A tabletop slide is pushed by hand across a fixed steel plate, 150 mm either way from its middle. Two polyurethane bumpers end the travel on each side. If somebody shoves too hard, something solid must stop the slide before its guide blocks leave their rails, 13 mm past the end of travel. That is your part: 60 a year, fixed to the plate.

From the slide's middle position, its two strikers have their faces 193 mm to either side. They are 15 mm thick, 160 mm wide, and begin 5 mm above the plate. The bumpers may compress by 12 mm. They sit on two lugs with 80 mm between them, and your part goes in that gap, on the centreline.

Slide and patient weigh 528 kg. At 0.6 m/s they bring 95 J, of which the bumpers take 80.

Length is the one dimension that matters. A striker's face starts at 193 mm, travels 150 mm and may press the bumpers by another 12 mm, so the block must end 31 mm from the middle. Both directions use the same block, which makes it 62 mm long. The slide then stops 1 mm before its blocks would run off.

The rest is a piece of 30 x 32 mm S235 bar, sawn and welded down. At 32 mm high it meets the striker over 27 mm, because the striker hangs 5 mm above the plate. That is 27 × 30 = 810 mm² of contact for a rare 15 J blow. The 30 mm width leaves 25 mm to each lug for the welding torch. It needs no holes and no machined face.

The part in OpenSCAD (millimetres):

```openscad
// Backstop.

$fn = 96;

buffer_h = 28;
bumper_stroke = 12;  // how far the bumpers may compress; the slide's guide blocks stay on their rails through this stroke
table_cross = 150;
stop_lug = [40, 30, 32];
striker_x = stop_lug[1] / 2 + buffer_h + table_cross;

module backstop() {
    width = 2 * (striker_x - table_cross - bumper_stroke);
    translate([-width / 2, -stop_lug[1] / 2, 0])
        cube([width, stop_lug[1], stop_lug[2]]);
}

backstop();
```
